A robot's forearm joins its roll drum to its wrist. The datum is where the bend axis (y) crosses the arm's axis (x, backwards). At x = 640 mm the drum has a 90 mm pilot and twelve M8 threads on 130 mm. At y = 58 sits a reducer with a 105 mm spigot and sixteen M6 screws on 133 mm. At y = -38 a 40 mm bearing sleeve screws in by M35 x 1.5. Two bearings, 42 mm outside, sit at x = 42 to 54 and 62 to 71, and carry a 28 mm shaft that runs back through the arm. Its mitre gear and the reducer's, both 53 mm across, mesh round the datum, behind a 56 mm cap pressed in at x = -35 to -28. A zeroing gauge needs three M4 threads on the neck at y = -37, x = 88 to 107, with a stuck-on mark beside it at x = 68. The swinging wrist leaves an 80 mm round free up to x = 120. Users want M8 threads on top at x = 203 and 406. The load is 490 N and 216 N m at the datum, with bend peaks of 610 N m. Weight here costs motor torque. Need: 1,200 a year.

One hollow casting in A356 avoids a joint between tube and wrist body and keeps the weight down. It is sand-cast lying, on a long core with outer cores at both ends, and 3 mm of stock is milled off the joint faces and the user's pads.

The tube is 99 mm outside at mid-length with an 82 mm bore, far wider than the shaft needs, because a wide thin tube is stiff for its weight. Towards the wrist it narrows to 69 mm to stay inside the 80 mm round. With a 50 mm bore there, a 610 N m peak and the 490 N on its 115 mm lever give (610,000 + 56,000)/23,400 = 28 MPa.

Six ribs run out to the 148 mm rear flange, each between two screws, so a driver still reaches every head. The two bearing seats share one bore, cut from the front in one pass, and a circlip groove at x = 40 holds the front bearing.

The part in CadQuery (millimetres):

```python
"""Forearm."""

import math

import cadquery as cq

FOREARM = 1025
STOCK = 3  # machining stock on castings
LEAD_IN = 0.5  # chamfer on seats, spigots and shaft ends
RING_GRIP = 0.02
PITCH = {4: 0.7, 8: 1.25}
CLEAR = {8: 9}


def outline(points):
    """A sketch with rounded corners; a third number on a point is that corner's own radius."""
    ends = [p[:2] for p in points]
    sketch = cq.Sketch().polygon([*ends, ends[0]])
    for p in points:
        if len(p) > 2:
            sketch.reset().vertices(cq.NearestToPointSelector((p[0], p[1], 0))).fillet(p[2])
    return sketch.reset()


def revolved(plane, points):
    """An outline of (radius, height) points turned about a plane's y axis."""
    return cq.Workplane(plane).placeSketch(outline(points)).revolve(360, (0, 0, 0), (0, 1, 0))


def seat(plane, level, out, steps):
    """The cutter for a stepped bore about a plane's y axis, from a level whose open side is out (1 or -1)."""
    points, top = [], 0
    for d, depth in steps:
        points += [(d / 2 + LEAD_IN, -top), (d / 2, -top - LEAD_IN), (d / 2, -depth)]
        top = depth
    points = [(0, STOCK + 1), (points[0][0], STOCK + 1), *points, (0, -top)]
    return revolved(plane, [(r, level + out * h) for r, h in points])


def tap_drill(d):
    return round(d - PITCH[d] + 0.001, 1)


def tapped(d, depth):
    """What the drill and tap take out for a blind thread, down from the origin."""
    r, end = tap_drill(d) / 2, depth + 3 * PITCH[d]
    tip = end + r * math.tan(math.radians(20))
    return revolved("XZ", [(0, 1), (d / 2, 1), (d / 2, -depth), (r, -depth), (r, -end), (0, -tip)]).val()


def skim(place, d):
    """The stock that a face mill takes off a round face."""
    return place.circle(d / 2).extrude(3 * STOCK)


BEND_GEAR_SPIGOT = 105
BEND_GEAR_CASE_SCREWS = (133, 16, 11.25)  # circle diameter, count, first angle
FOREARM_S = 385
FOREARM_END, FOREARM_FLANGE = FOREARM - FOREARM_S, (148, 15)
FOREARM_SCREWS = (130, 12, 15)
FOREARM_TUBE = [(36.5, 0), (34.5, 115, 100), (47.5, 172, 150), (49.5, 300, 900), (49.5, 500, 900), (56, FOREARM_END - FOREARM_FLANGE[1])]  # radius, x, blend
FOREARM_BORE = [(25, -60), (25, 32), (18, 33), (18, 80), (25, 92), (25, 118, 50), (39, 176, 100), (41, 300), (41, FOREARM_END + 10)]
FOREARM_PADS, FOREARM_PAD_Z = (203, 406), 57
BODY_NEAR, BODY_FLANGE_Y, BODY_R, BODY_FLANGE_D = -38, (44, 58), 45, 150
BODY_FLARE = [(BODY_R, 16, 25), (59, BODY_FLANGE_Y[0], 2)]
NECK_BEARINGS = (42, 62)  # where the shaft's two bearings begin
NECK_MOUTH, SLEEVE_THREAD = 53, 35
NECK_CIRCLIP = (44.5, 1.85)  # DIN 472 groove for a 42 bore
NECK_PAD, NECK_MARK_X = (98, -37), 68  # for the zeroing gauge and mark

# casting: tube along x, body along y
back = FOREARM_END - FOREARM_FLANGE[1]
forearm = revolved("YX", [(0, 0), *FOREARM_TUBE, (FOREARM_FLANGE[0] / 2, back, 2),
                          (FOREARM_FLANGE[0] / 2, FOREARM_END + STOCK), (0, FOREARM_END + STOCK)])
body = revolved("XY", [(0, BODY_NEAR - STOCK), (BODY_R, BODY_NEAR - STOCK, 5), *BODY_FLARE,
                       (BODY_FLANGE_D / 2, BODY_FLANGE_Y[0], 2),
                       (BODY_FLANGE_D / 2, BODY_FLANGE_Y[1] + STOCK), (0, BODY_FLANGE_Y[1] + STOCK)])
forearm = forearm.union(body.rotate((0, 0, 0), (0, 1, 0), 180))

# ribs behind the flange
rib_start, rib_end = [outline([(44, -w), (top, -4, 2), (top, 4, 2), (44, w)]) for top, w in ((48.5, 7), (73, 13))]
rib = (
    cq.Workplane("YZ", origin=(490, 0, 0))
    .placeSketch(rib_start, rib_end.moved(cq.Location(cq.Vector(0, 0, back + 2 - 490))))
    .loft()
)
for k in range(6):
    forearm = forearm.union(rib.rotate((0, 0, 0), (1, 0, 0), 30 + 60 * k))

for x, flare, crest in zip(FOREARM_PADS, (28, 58), (9.5, 7)):  # pads for the user's equipment
    foot = cq.Sketch().rect(2 * flare, 2 * 42).vertices().fillet(5).reset()
    head = cq.Sketch().rect(2 * crest, 2 * 16).vertices().fillet(5).reset()
    pad = (
        cq.Workplane("XY", origin=(x, 0, 24))
        .placeSketch(foot, head.moved(cq.Location(cq.Vector(0, 0, FOREARM_PAD_Z + STOCK - 24))))
        .loft()
    )
    forearm = forearm.union(pad)

# gauge pad on the neck
pad_from, pad_to = NECK_MARK_X - 10, NECK_PAD[0] + 17
gauge_pad = (
    cq.Workplane("XZ", origin=((pad_from + pad_to) / 2, -26, 0))
    .placeSketch(cq.Sketch().rect(pad_to - pad_from, 26).vertices().fillet(4).reset())
    .extrude(-26 - NECK_PAD[1], taper=5)
)
forearm = forearm.union(gauge_pad)

# cored hollows
forearm = forearm.cut(revolved("YX", [(0, -60), *FOREARM_BORE, (0, FOREARM_END + 10)]))
forearm = forearm.cut(revolved("XY", [(0, -18), (24, -18, 6), (26, 52), (49, 52), (50, 70), (0, 70)]))

# machined faces
drum_face = cq.Workplane("YZ", origin=(FOREARM_END, 0, 0))
bend_face = cq.Workplane("ZX", origin=(0, BODY_FLANGE_Y[1], 0))
near_face = cq.Workplane("XZ", origin=(0, BODY_NEAR, 0))
forearm = forearm.cut(skim(drum_face, 170)).cut(skim(bend_face, 170)).cut(skim(near_face, 110))
for x in FOREARM_PADS:
    forearm = forearm.cut(skim(cq.Workplane("XY", origin=(x, 0, FOREARM_PAD_Z)), 50))

# neck bore, drum seat, reducer seat, sleeve seat
forearm = (
    forearm
    .cut(seat("YX", -NECK_MOUTH, -1, [(56, NECK_MOUTH + 36), (42 - RING_GRIP, NECK_MOUTH + NECK_BEARINGS[1] + 9)]))
    .cut(seat("YX", FOREARM_END, 1, [(90, 5)]))
    .cut(seat("XY", BODY_FLANGE_Y[1], 1, [(BEND_GEAR_SPIGOT, 9), (58, 46)]))
    .cut(seat("XY", BODY_NEAR, -1, [(40, 3)]))
)

# sleeve thread
forearm = (
    forearm.copyWorkplane(cq.Workplane("XZ", origin=(0, BODY_NEAR + 3, 0)))
    .pushPoints([(0, 0)])
    .hole(SLEEVE_THREAD, 14 + 1)
)

# flange screws
d, count, first = FOREARM_SCREWS
forearm = (
    forearm.copyWorkplane(cq.Workplane("YZ", origin=(FOREARM_END, 0, 0)))
    .polarArray(d / 2, first, 360, count)
    .hole(CLEAR[8], FOREARM_FLANGE[1] + 1)
)

# case screws
d, count, first = BEND_GEAR_CASE_SCREWS
forearm = (
    forearm.copyWorkplane(cq.Workplane("ZX", origin=(0, BODY_FLANGE_Y[1], 0)))
    .polarArray(d / 2, first, 360, count)
    .hole(6, 14 + 1)
)

# pad screws
pad_thread = tapped(8, 10)
forearm = (
    forearm.copyWorkplane(cq.Workplane("XY", origin=(0, 0, FOREARM_PAD_Z)))
    .pushPoints([(x, 0) for x in FOREARM_PADS])
    .cutEach(lambda at: pad_thread.moved(at), True)
)

# gauge screws
gauge_thread = tapped(4, 6)
forearm = (
    forearm.copyWorkplane(cq.Workplane("XZ", origin=(NECK_PAD[0], NECK_PAD[1], 0)))
    .pushPoints([(-10, 7), (9, 7), (9, -7)])
    .cutEach(lambda at: gauge_thread.moved(at), True)
)

# circlip groove
groove = (
    cq.Workplane("YZ", origin=(NECK_BEARINGS[0] - NECK_CIRCLIP[1], 0, 0))
    .circle(NECK_CIRCLIP[0] / 2)
    .extrude(NECK_CIRCLIP[1])
)
result = forearm.cut(groove)
```
